- Grips a robot's welding torch and lets it go for service. Datum: the torch's axis, and the top of the flat face on the bracket's leg.
- Torch: an insulating laminate bush, 34 mm outside, with a flange under the holder, 24 mm below the datum. It carries 350 A inside and must not be crushed locally.
- A 5 mm insulating pin enters from the side, 12 below the datum, to fix the torch's angle.
- Bracket leg: a flat face 28 from the axis, 22 wide and 24 high. M4 screws come through it 5.5 to each side, 7 down; 4 mm dowels stand out 6, at the same width, 18 down.
- About 2 kg of torch, and 20 N m of twist at peak.
- Hirers will take it apart often. 400 a year.

A laminate bush wants even pressure, so I clamp it all round: a 34 bore with one 1.5 mm slit, closed by an M5 screw whose head sits in a pocket. Loosen that and draw the pin, and the torch slides out. The pin's 5 mm hole is reamed, so the torch goes back at the same angle.

The block is 24 thick, as high as the leg's flat face, and is milled from 6061 plate. Its sides leave 6 mm beside the bore. Toward the leg there are 11, because the M4 threads need 8 mm of depth there.

Two dowels in two round holes would fight over their spacing. One seat is therefore a reamed hole that locates, and the other a 4 × 5 slot that only stops rotation. The corners are cut back to save weight, and tumbling breaks the edges.

CAD program (CadQuery, mm):

```python
"""Torch holder. The torch's axis is z, which points up; the brief's datum height, the block's top, is at z = -76. The leg is toward -x."""

import math
import cadquery as cq

LEAD_IN = 0.5  # chamfer on bores and spigots
DOWEL_ROOM = 1  # a dowel's slot is so much longer than wide
PITCHES = {4: 0.7}  # ISO 261 coarse
CLEARANCE = {5: 5.5}  # ISO 273 medium
OVERRUN = 0.01  # of through holes

LEG_HALF = 11
LEG_END = -100
LEG_TOE = -28
HOLDER_Z, HOLDER_BORE = (-76, LEG_END), 34
HOLDER = [(30, -10), (30, 10), (14, 23), (-14, 23), (LEG_TOE, LEG_HALF), (LEG_TOE, -LEG_HALF), (-14, -23), (14, -23)]
HOLDER_THREADS = [(LEG_TOE, y, -83) for y in (-5.5, 5.5)]  # M4, 8 deep
HOLDER_DOWELS = [(LEG_TOE, y, -94) for y in (-5.5, 5.5)]  # 4 H7
DOWEL_D, DOWEL_DEPTH = 4, 6.5
SLIT = 1.5
PIN_D = 5  # 5 H7, for an insulating pin through the holder and the bush
PINCH_D, PINCH_DEPTH, PINCH_GRIP = 5, 17, 8.75

height = HOLDER_Z[0] - HOLDER_Z[1]
middle = sum(HOLDER_Z) / 2


def blind_hole(at, d, depth, core_d, core_depth):
    """A tapped or reamed hole into the leg, toward +x, with the drill's core and point beyond it; threads stand at their major diameter."""
    r, core = d / 2, core_d / 2
    tip = core_depth + core * math.tan(math.radians(20))
    return (
        cq.Workplane("XY", origin=at)
        .polyline([(0, 0), (0, r), (depth, r), (depth, core), (core_depth, core), (tip, 0)])
        .close()
        .revolve(360, (0, 0), (1, 0))
    )


# The block and its bore, with the lead-in at the top
holder = (
    cq.Workplane("XY", origin=(0, 0, LEG_END))
    .polyline(HOLDER)
    .close()
    .extrude(height)
    .cut(cq.Workplane("XY", origin=(0, 0, LEG_END)).circle(HOLDER_BORE / 2).extrude(height))
    .faces(">Z")
    .edges("%CIRCLE")
    .chamfer(LEAD_IN)
)

# The slit
holder = holder.cut(
    cq.Workplane("XY", origin=(0, 0, LEG_END)).box(40, SLIT, height, centered=(False, True, False))
)

# The pinch screw: pocket for the head, clearance hole and thread
seat = (23.5, SLIT / 2 - PINCH_GRIP, middle)
holder = (
    holder.cut(cq.Workplane("XZ", origin=seat).circle(10 / 2).extrude(15))
    .cut(cq.Workplane("XZ", origin=seat).circle(CLEARANCE[PINCH_D] / 2).extrude(-(PINCH_GRIP + OVERRUN)))
    .cut(
        cq.Workplane("XZ", origin=(23.5, SLIT / 2, middle))
        .circle(PINCH_D / 2)
        .extrude(-(PINCH_DEPTH + OVERRUN))
    )
)

# The leg's threads
for at in HOLDER_THREADS:
    holder = holder.cut(blind_hole(at, 4, 8, 4 - PITCHES[4], 8 + 2.5 * PITCHES[4]))

# A reamed hole that locates, and a slot that only keeps the leg from turning
first, second = HOLDER_DOWELS
holder = holder.cut(blind_hole(first, DOWEL_D, DOWEL_DEPTH, DOWEL_D - 0.2, DOWEL_DEPTH + 1))
holder = holder.cut(
    cq.Workplane("YZ", origin=second).slot2D(DOWEL_D + DOWEL_ROOM, DOWEL_D).extrude(DOWEL_DEPTH)
)

# The insulating pin's hole
pin_depth = HOLDER[2][1] - HOLDER_BORE / 2 + 0.5
holder = holder.cut(
    cq.Workplane("XZ", origin=(0, HOLDER[2][1], middle)).circle(PIN_D / 2).extrude(pin_depth + OVERRUN)
    .translate((0, -(0), 0))
    if False
    else cq.Workplane("XZ", origin=(0, HOLDER[2][1], middle)).circle(PIN_D / 2).extrude(pin_depth + OVERRUN)
)

result = holder
```
